A robotic mower's cutting deck hangs behind a fixed bracket on two of these, one above the other. Together they keep it level while it moves up and down.

- Pivots: 80 mm apart, crosswise, on 5 mm pins at both sides. The part goes outside the cheeks of bracket and deck, whose outer faces are up to 81.5 mm apart. The pins' heads are outside the part and leave it 4.3 mm of thickness, starting 41.3 mm from the centre line.
- Swing: from 13° above level to 19° below.
- Between the sides, the bracket's cheeks reach 7 mm behind the front pivot. The deck's round motor housing comes as near as 37 mm behind it.
- If the deck hits a stump, one link takes up to 140 N along its length, in either direction.

The deck mustn't roll to one side. Grass juice and grit get everywhere, and nobody will oil it. Make 60,000 a year.

Two separate arms would let one side of the deck rise before the other. One moulding with both arms and a plate between them keeps the sides in step if the plate resists twisting, and saves a part.

PA6-GF30 is stiff and runs dry on steel pins. Each arm is 4 mm thick and 12 mm high. A stump off to one side loads one eye more than the other. The deck reaches 109 mm from the centre line and the arms only 43 mm, so a stump at its edge puts 140 x (1/2 + 109 / 87) = 245 N on the near eye, and about 105 N the other way on the far one. In the near eye (12 - 5.2) x 4 = 27 mm² remains: 9 MPa. The pin presses with 12 MPa. Stiffness and moulding set the thickness, not strength.

The eyes are 5.2 mm, which gives the 5 mm pins 0.2 mm of play for grit and for swelling of the nylon. Slides core them from both sides.

The plate lies from 13 to 32 mm behind the front pivot, in the free space between bracket and motor housing. It is only 2.8 mm thick; ribs along its front and rear edges, 5.5 mm up and down, stiffen it against bending. They do little against twisting, which is what a side that rises first does to the plate. With these ribs alone, a torsion constant of about 200 mm⁴, 83 mm between the arms and a shear modulus of 2000 MPa for moist nylon, it would resist with only 2000 x 200 / 83 = 4800 N mm per radian. If 10 N lifts the deck at one arm and 10 N presses it down at the other (4 N at the deck's edges does the same), each link takes half, and the arms' rear ends would come 5 x 80 / 4800 x 80 = 7 mm apart.

So the plate also has crossed ribs at 45° between the two edge ribs, 2 mm thick and also 5.5 mm up and down. When the plate twists, they must bend over their full height, where each has 2 x 11³ / 12 = 220 mm⁴. With a modulus of 5000 MPa they add 2 x √2 x 5000 x 220 = 3.1 million N mm² to the 2000 x 200 = 0.4 million of the rest. Even with a third of that lost because the edge ribs give, the plate is six times as stiff in twist, at 29,000 N mm per radian. The arms' ends then come only 5 x 80 / 29,000 x 80 = 1.1 mm apart, and the deck's edges 3 mm. The play in the front and rear eyes adds 2 x 0.2 = 0.4 mm at the arms, which is 1 mm at the deck's edges, so these come about 4 mm apart in all. The mould still opens up and down.

The model, in build123d:

```python
"""Link. Two arms and the plate between them; the origin is on its front pivot."""

import math
from build123d import *

RIB = 1.8
DRAFT, RIB_DRAFT = 1.0, 0.6
SIDES = (1, -1)  # left, right
LINK_L = 80
LINK_Y = 43.3
LINK_T = 4
PIN_D = 5
X, Y, Z = Vector(1, 0, 0), Vector(0, 1, 0), Vector(0, 0, 1)
CUT = Mode.SUBTRACT


def tan(degrees):
    return math.tan(math.radians(degrees))


def rectangle(x0, x1, y0, y1, radius=0):
    return [(x1, y0, radius), (x1, y1, radius), (x0, y1, radius), (x0, y0, radius)]


def inset_corners(corners, inset):
    points = [Vector(*c[:2]) for c in corners]
    hand = math.copysign(1, sum(a.cross(b).Z for a, b in zip(points, points[1:] + points[:1])))
    for k, corner in enumerate(corners):
        before, after = (points[k] - points[k - 1]).normalized(), (points[(k + 1) % len(points)] - points[k]).normalized()
        radius = corner[2] if len(corner) > 2 else 0
        radius = radius and max(radius - inset * hand * math.copysign(1, before.cross(after).Z), 0.4)
        yield points[k] + Z.cross(before + after) * (hand * inset / (1 + before.dot(after))), radius, before, after


def outline_edges(corners, z, inset):
    edges, ends = [], []
    for point, radius, before, after in inset_corners(corners, inset):
        point, leg = point + Z * z, radius * tan(before.get_angle(after) / 2)
        ends.append((point - before * leg, point + after * leg, before))
    for k, (start, end, way) in enumerate(ends):
        edges.append(Edge.make_line(ends[k - 1][1], start))
        if (end - start).length > 1e-6:
            edges.append(Edge.make_tangent_arc(start, way, end))
    return edges


def stack(corners, *levels):
    """A solid through one outline at several (height, inset) levels."""
    return Solid.make_loft([Wire(outline_edges(corners, z, inset)) for z, inset in levels], ruled=True)


def prism(corners, root, tip, draft=DRAFT, inset=0):
    """An outline raised from root to tip, narrowing by its draft."""
    return stack(corners, (root, inset), (tip, inset + abs(tip - root) * tan(draft)))


def block(x0, x1, y0, y1, z0, z1):
    return Solid.make_box(abs(x1 - x0), abs(y1 - y0), abs(z1 - z0), Plane((min(x0, x1), min(y0, y1), min(z0, z1))))


def turned(*profile):
    """A solid of revolution about Z from (radius, z) corners."""
    return Solid.revolve(Face(Wire.make_polygon([(r, 0, z) for r, z in profile])), 360, Axis.Z)


def post(x, y, root, tip, d, draft=RIB_DRAFT):
    """A round boss or core pin, d across at its root."""
    return Pos(x, y) * turned((0, root), (d / 2, root), (d / 2 - abs(tip - root) * tan(draft), tip), (0, tip))


def bore(x, y, narrow, wide, d):
    """A cored hole, d across at its narrow end."""
    return post(x, y, narrow, wide, d, -RIB_DRAFT)


def rib(a, b, root, tip, thick=RIB):
    a, b = Vector(*a), Vector(*b)
    side = Z.cross(b - a).normalized() * thick / 2
    return prism([tuple(p)[:2] for p in (a - side, b - side, b + side, a + side)], root, tip, RIB_DRAFT)


def both(*solids):
    """The solids of the left side, and their mirror images."""
    return [twin for solid in solids for twin in (solid, solid.mirror(Plane.XZ))]


def aim(point, way, across=None):
    """The place at point whose Z axis runs along way."""
    way = Vector(way)
    return Plane(point, across or (X if abs(way.X) < 0.9 else Y), way).location


def from_side(solid):
    """Stands a solid that is drawn in (x, z) with its height across the mower."""
    return Rot(X=90) * solid


def pin_hole(x, z, side, start):
    return aim((x, 0, z), Y * side) * bore(0, 0, start, 50, PIN_D + 0.2)


y0, y1 = LINK_Y - LINK_T / 2, LINK_Y + LINK_T / 2
with BuildPart() as link:
    add(both(from_side(prism(rectangle(-LINK_L - 6, 6, -6, 6, 5.8), -y0, -y1, 0)) & stack(rectangle(-100, 20, y0, y1), (-7, 0.1), (0, 0), (7, 0.1))))
    add(block(-32, -13, -LINK_Y, LINK_Y, -1.4, 1.4))
    add([rib((x, -LINK_Y), (x, LINK_Y), 0, way * 5.5, 2.4) for x in (-31, -14) for way in SIDES])
    # Crossed ribs at 45 degrees stiffen the plate against twisting
    add([rib((-22.5 - hand * 8.5, y - 8.5), (-22.5 + hand * 8.5, y + 8.5), 0, way * 5.5, 2) for y in (-34, -17, 0, 17, 34) for hand in SIDES for way in SIDES])
    add([pin_hole(x, 0, side, LINK_Y - 3) for x in (0, -LINK_L) for side in SIDES], mode=CUT)

result = link.part
```
